Design the fixed inner part of a spraying quadcopter's arm. It carries the folding outer arm and is held between two frame plates.

Distances run outward from the aircraft's centre, along the arm's axis.

- The plates lie 24 mm above and below the axis. Four M4 bolts clamp through them at 85 and 141 mm, 31.5 mm to either side.
- Plugs occupy the space inside 71 mm.
- A foam bung, cut for an inside of 52 x 34 mm, fills the part from 84 to 92 mm round the leads. It keeps spray that enters the arm away from the plugs.
- At about 155 mm a rubber seal surrounds the part. Its opening is 56 x 38 mm with 8 mm corners, and it wants 1 mm of squeeze all round.
- The fold joint's socket has a 35.1 mm bore from 258 to 296 mm, and is glued to the part. Two M3 screws enter it at 265 mm, from above and below.
- Two 4 mm leads and one of 2.5 mm run through, with two loose coils of slack. An 8 mm hose enters from below near 186 mm.
- Load: 150 N upward at 700 mm.
- Outdoors, with farm chemicals. 1,200 a year.

The part must be a box at the seal, round at the socket and hollow throughout. That suits a casting over a sand core, and 1,200 a year carries the die. I choose A356, powder coated.

The seal sets the box at 58 x 40 mm. But its sides lean in 0.5 mm each for draft, so a box 58 mm wide at mid-height would squeeze the seal by only about 0.5 mm beside the corners, half of what it wants. The box is therefore 59 mm wide at mid-height, which gives 1 mm beside the corners and 1.5 mm at mid-height. Its inside stays 52 mm wide for the bung, so its side walls are 3.5 mm. From 185 to 245 mm it tapers to a 35 mm spigot, which ends at 296 mm. Elsewhere the wall is 3 mm. At the socket's mouth the moment is 150 N x 442 mm = 66 N m, and the spigot, 35 mm outside and 29 inside, sees about 30 MPa.

The box is 8 mm lower than the gap between the plates. Four pillars bridge that gap and take the bolts' clamp, so the thin box isn't crushed. They have 2 degrees of draft and ends 9 mm wide, and only these, the spigot and the holes are machined. The pillars' ends and the spigot from 258 mm outward are masked from the powder coat: it is about 0.08 mm thick, and the socket leaves only 0.05 mm all round.

A 36 x 10 mm slot in the underside lets the hose in at a slant. The hose is pulled over its edges each time the arm folds, so they need a radius of at least 1 mm, and plain edges would be sharp. A rim 5 mm thick is cast round the slot, rounded to 2.4 mm inside and out. One pillar has a pad where the gate is cut off.

CAD program (build123d, mm):

```python
"""Arm root."""

import math
from functools import cache
from build123d import *

FOLD_R = 348
CLEAR = {3: 3.4, 4: 4.5, 6: 6.4}
PLATE_GAP = 48
ROOT_W, ROOT_H, ROOT_CORNER, ROOT_LEAN, ROOT_WALL, ROOT_SIDE = 59, 40, 8, 0.5, 3, 3.5  # the sides lean, and still squeeze the seal by 1 beside the corners; their wall is ROOT_SIDE
ROOT_X = (76, 185, 245, 296)  # inner end, start and end of the taper, outer end
PILLAR_RADII, PILLAR_Y, PILLAR_FROM, PILLAR_D, PILLAR_DRAFT = (85, 141), 31.5, 21.5, 9, 2  # solid pillars stand between the plates and take the bolts' clamp
PILLAR_FILLET, GATE_PAD = 1.5, (10, 6, 6)  # the casting's gate is cut off at a pad on one pillar
ROOT_SLOT_X, HOSE_SLOT = 186, (36, 10)  # the slot spans the start of the taper
RIM_T, RIM_ROUND, RIM_Z = 5, 2.4, -20.3  # the slot's rim is thick enough to cover the wall's edge along the taper too
TUBE_D = 35
SLEEVE_END = -34
SLEEVE_TRAVEL = 46
CROSS_SEAT = 20.75
CROSS_D = 3
CROSS_HOLE = 3.1
INNER_SCREW_X = SLEEVE_END - SLEEVE_TRAVEL - 0.95 * CROSS_D
DOWN = (Align.CENTER, Align.CENTER, Align.MAX)
CUT = Mode.SUBTRACT


def polar(angle, along, across=0):
    a = math.radians(angle)
    return along * math.cos(a) - across * math.sin(a), along * math.sin(a) + across * math.cos(a)


def facing(point, way):
    """A place whose z axis points that way."""
    return Location(Plane(point, z_dir=way))


def lathe(profile, axis=Axis.Z, mode=Mode.ADD):
    """Revolves a profile of (radius, place along the axis)."""
    plane = Plane((0, 0, 0), x_dir=(0, 1, 0), z_dir=(0, 0, -1)) if axis == Axis.X else Plane.XZ
    with BuildSketch(plane) as half:
        Polygon(*profile, align=None)
    revolve(half.sketch, axis, mode=mode)


def drill(places, d, depth):
    """Holes that run against each place's z axis."""
    with Locations(*places):
        Cylinder(d / 2, depth, align=DOWN, mode=CUT)


def at_height(points, z):
    return [(x, y, z) for x, y in points]


PILLARS = [(r, side * PILLAR_Y) for r in PILLAR_RADII for side in (-1, 1)]


def root_section(x, wall, roundness):
    """A section of the root: a drafted, rounded rectangle at roundness 0 that becomes the tube's circle at 1."""
    w, h, r = ROOT_W / 2 - (ROOT_SIDE if wall else 0), ROOT_H / 2 - wall, ROOT_CORNER - wall
    cy, cz = w - ROOT_LEAN - r, h - r
    quarter = [(w, 0), (w - ROOT_LEAN / 2, cz / 2), (cy + r, cz), (cy + r * math.sqrt(0.5), cz + r * math.sqrt(0.5)), (cy, h), (0, h)]
    circle = [polar(a, TUBE_D / 2 - wall) for a in (0, 12, 24, 42, 60, 90)]
    quarter = [(y + (u - y) * roundness, z + (v - z) * roundness) for (y, z), (u, v) in zip(quarter, circle)]
    upper = quarter + [(-y, z) for y, z in quarter[-2::-1]]
    ring = [(x, y, z) for y, z in upper + [(y, -z) for y, z in upper[-2::-1]]]
    spans = [ring[i:i + 3] for i in range(0, len(ring) - 1, 2)]
    return Face(Wire([Edge.make_line(a, c) if roundness == 0 and i in (0, 2, 4, 5, 7, 9) else Edge.make_three_point_arc(a, b, c) for i, (a, b, c) in enumerate(spans)]))


def root_body(wall):
    """Box and taper, less that wall."""
    steps = [k / 4 for k in range(5)]
    loft([root_section(ROOT_X[1] + t * (ROOT_X[2] - ROOT_X[1]), wall, 1 - (1 - t) ** 1.7) for t in steps])
    extrude(root_section(ROOT_X[1], wall, 0), ROOT_X[1] - ROOT_X[0], dir=(-1, 0, 0))


@cache
def root_outside(stock=0):
    """With stock, as it is cast: larger at the spigot and at the pillars' ends."""
    r, foot = TUBE_D / 2, PILLAR_D + PLATE_GAP * math.tan(math.radians(PILLAR_DRAFT))
    spigot = [(r, ROOT_X[2] + 7), (r + stock, ROOT_X[2] + 11), (r + stock, ROOT_X[3])] if stock else [(r, ROOT_X[3] - 0.8), (r - 0.8, ROOT_X[3])]
    with BuildPart() as root:
        root_body(0)
        split(bisect_by=Plane.XY)
        with BuildSketch(), Locations(*[(x, math.copysign(PILLAR_Y + PILLAR_FROM, y) / 2) for x, y in PILLARS]):
            SlotCenterToCenter(PILLAR_Y - PILLAR_FROM, foot, rotation=90)
        extrude(amount=PLATE_GAP / 2 + stock, taper=PILLAR_DRAFT)
        fillet(root.edges(Select.NEW).filter_by(lambda edge: edge.center().Z > 0.1), PILLAR_FILLET)
        mirror(about=Plane.XY)
        lathe([(0, ROOT_X[2]), (r, ROOT_X[2]), *spigot, (0, ROOT_X[3])], Axis.X)
        with Locations((PILLAR_RADII[1], PILLAR_Y, 0)):
            Box(*GATE_PAD, align=(Align.CENTER, Align.MIN, Align.CENTER))
        with BuildSketch(Plane.XY.offset(-ROOT_H / 2 - 1)), Locations((ROOT_SLOT_X, 0)):
            SlotOverall(*(size + RIM_T for size in HOSE_SLOT))  # to the middle of the rim
        extrude(amount=12, taper=PILLAR_DRAFT, mode=CUT)
    return root.part


@cache
def root_room():
    with BuildPart() as room:
        root_body(ROOT_WALL)
        lathe([(0, ROOT_X[2]), (TUBE_D / 2 - ROOT_WALL, ROOT_X[2]), (TUBE_D / 2 - ROOT_WALL, ROOT_X[3]), (0, ROOT_X[3])], Axis.X)
    return room.part


def hose_rim():
    """A rim round the hose's slot, with round edges for the hose to rub on."""
    with BuildPart() as rim:
        with BuildSketch(Plane.XY.offset(RIM_Z)), Locations((ROOT_SLOT_X, 0)):
            SlotOverall(*(size + 2 * RIM_T for size in HOSE_SLOT))
            SlotOverall(*HOSE_SLOT, mode=CUT)
        extrude(amount=RIM_T)
        levels = rim.edges().group_by(Axis.Z)
        fillet(levels[0] + levels[-1], RIM_ROUND)
    return rim.part


def cross_holes(x, r):
    return [facing((x, 0, side * r), (0, 0, side)) for side in (1, -1)]


with BuildPart() as root:
    add(root_outside())
    add(root_room(), mode=CUT)
    add(hose_rim())
    drill(at_height(PILLARS, PLATE_GAP / 2), CLEAR[4], PLATE_GAP)
    drill(cross_holes(FOLD_R + INNER_SCREW_X, CROSS_SEAT), CROSS_HOLE, 8)

result = root.part
```
